- Part of a glass lifter's head. It carries the spindle on which the suction frame turns, and the plunger that locks that turn.
- Datum: spindle axis and the disc's rear face.
- Rear: two fork plates, 12 mm thick and 56 mm wide, butt on it above and below the axis, with 60 mm between them.
- Centre: the spindle's 40 mm pilot enters from behind, with a 52 mm head against the rear face.
- Front: the frame's index disc, 150 mm across, turns 14.2 mm ahead of the datum. A 2 mm bush flange runs between. Its lock holes lie on a 60 mm radius.
- Plunger: M16 × 1.5, thread 12 mm long, 19 mm hexagon, fitted from behind.
- A full pane bends the joint with about 0.73 kN·m.
- One per machine, 150 a year.

The bending reaches the fork plates as a pull on one and a push on the other: 730 / 0.072 = 10 kN each. They stand only 10 mm outside the pilot, but the disc still works mostly in bending. From a fork plate's middle to the pilot's edge is 36 - 20 = 16 mm, so at 12 mm thick the bending stress is 10,000 × 16 / (56 × 12² / 6) = 119 MPa, a third of the yield strength of S355. Shear adds only 10,000 / (56 × 12) = 15 MPa.

Twelve millimetres also matches the plunger's thread and leaves 2.2 mm to the index disc, just enough for the bush flange.

The disc is laser-cut from S355 plate, which welds well to the forks and, with preheating, to the 42CrMo4 spindle. Its 150 mm diameter equals the index disc's and leaves 7 mm of rim outside the plunger hole. That hole sits 60 mm below the axis, clear of the lower fork plate, so the hexagon can be turned.

The centre hole is 40.25 mm, to locate the spindle for welding. The plunger's thread is cut only afterwards, so heat and spatter cannot spoil it.

The model, in build123d:

```python
"""Fork disc. x points up, z forward from the rear face."""

from build123d import *

WELD_GAP = 0.25
HEAD_T = 12
ROTOR_D = 150
ROTOR_INDEX_R = 60
SPINDLE_PILOT = 40
STANDING = (Align.CENTER, Align.CENTER, Align.MIN)


def holes(d, *places):
    """Holes along z, right through."""
    with Locations(*[tuple(p) for p in places]):
        Cylinder(d / 2, 3000, mode=Mode.SUBTRACT)


with BuildPart() as disc:
    Cylinder(ROTOR_D / 2, HEAD_T, align=STANDING)
    holes(SPINDLE_PILOT + WELD_GAP, (0, 0))
    holes(16, (-ROTOR_INDEX_R, 0))  # M16 x 1.5 for the index plunger

result = disc.part
```
